A full hydraulic unit of 385 kg is moved by crane, slung at four points on its two end walls. Design the part that takes one sling.

- It is fixed to a flat, upright steel wall 5 mm thick. Datum: the wall's outer face, at the height of the sling's seat.
- The tank's side wall meets this wall 15 mm from the part's middle plane.
- The sling leg hangs upright from a spreader frame, 25 mm out from the wall. Its eye is up to 22 mm thick.
- The eye is hooked in by hand and must not fall out when the sling goes slack.
- Two of the four may carry the whole load: 1.9 kN each, straight up.
- No sharp edge may touch the sling.
- Oil mist; coated together with the tank.
- 800 a year.

The load is a straight upward pull close to the wall, so a flat plate on edge carries it well. I cut it by laser from 10 mm S235 and tumble it to take off the edges.

The hook opens downward and the sling pulls up under its arch. The throat is 32 mm wide with its middle 26 mm from the wall, almost under the sling leg. A round tip narrows the mouth to 25 mm: a 22 mm eye in the middle of the throat overlaps it by 2 mm. That alone is not secure: a slack sling could still slip out past the tip. So a cross screw shuts the mouth, like a shackle's pin: a zinc-plated M6 x 55 wing screw, square to the wall and 12 mm below the throat's middle, through a 6.6 mm hole in the tip into an M6 thread in the back. Only its last 5 mm, which sit in the back, are threaded: a slack sling comes down on a plain 6 mm shank, not on a thread's edges. It goes in by hand once the eye is hooked in, and passes 3 mm under a seated 22 mm eye. Both holes are drilled before the tumbling, which takes off their edges too. The thread is tapped after it, and plugged while the tank is coated.

The arch is weakest about 15 mm from the wall, where it is 22.4 mm high. There 1,900 N x 11 mm on a 10 x 22.4 mm section gives about 25 MPa, roughly a tenth of the steel's yield. The back runs 124 mm along the wall, which spreads the pull over a long weld. The screw's thread is 7 mm deep and leaves 3 mm of the back behind it, but the 72 mm of weld above it would hold the pull alone: 1,900 N x 26 mm x 6 / (72 mm)² is 57 N per mm at its end, about 10 MPa in two welds 3 mm thick.

The part in build123d (millimetres):

```python
"""Hook. Welded on along x = 0; the throat's middle is at y = 0, 16 below the sling's seat, and y points up. The unit is slung from a spreader frame, 850 x 560, whose upright legs clear the equipment."""

from build123d import *

HOOK_T = 10
HOOK_REACH, HOOK_THROAT, HOOK_BACK, HOOK_TIP = 60, 32, 10, 25
SCREW_Y, SCREW_HOLE, SCREW_THREAD = -12, 6.6, (6, 7)  # the cross screw that shuts the mouth: its height, its hole in the tip, and the diameter and depth of its thread in the back
CUT = Mode.SUBTRACT


def outline(points, plane=Plane.XY):
    """A face through points (u, v), or (u, v, corner radius)."""
    with BuildSketch(plane) as face:
        Polygon(*[p[:2] for p in points], align=None)
        for u, v, *radius in points:
            if radius:
                fillet(face.vertices().sort_by_distance((u, v, 0))[0], radius[0])
    return face.sketch


throat = HOOK_BACK + HOOK_THROAT
with BuildPart() as hook:
    with BuildSketch():
        add(outline([(0, -61), (HOOK_BACK, -54, 8), (HOOK_BACK, 0), (throat, 0), (throat, -9), (HOOK_REACH, -9), (HOOK_REACH, 34, 12), (HOOK_BACK, 34, 3), (HOOK_BACK, 55, 8), (0, 63)]))
        with Locations((HOOK_BACK + HOOK_THROAT / 2, 0)):
            Circle(HOOK_THROAT / 2, mode=CUT)
        with Locations((HOOK_REACH - HOOK_TIP / 2, -9)):
            Circle(HOOK_TIP / 2)
    extrude(amount=HOOK_T / 2, both=True)
    for d, x0, x1 in ((SCREW_THREAD[0], HOOK_BACK - SCREW_THREAD[1], HOOK_BACK), (SCREW_HOLE, HOOK_BACK + HOOK_THROAT / 2, HOOK_REACH + 1)):
        with Locations(Plane((x0, SCREW_Y, 0), z_dir=(1, 0, 0))):
            Cylinder(d / 2, x1 - x0, align=(Align.CENTER, Align.CENTER, Align.MIN), mode=CUT)

result = hook.part
```
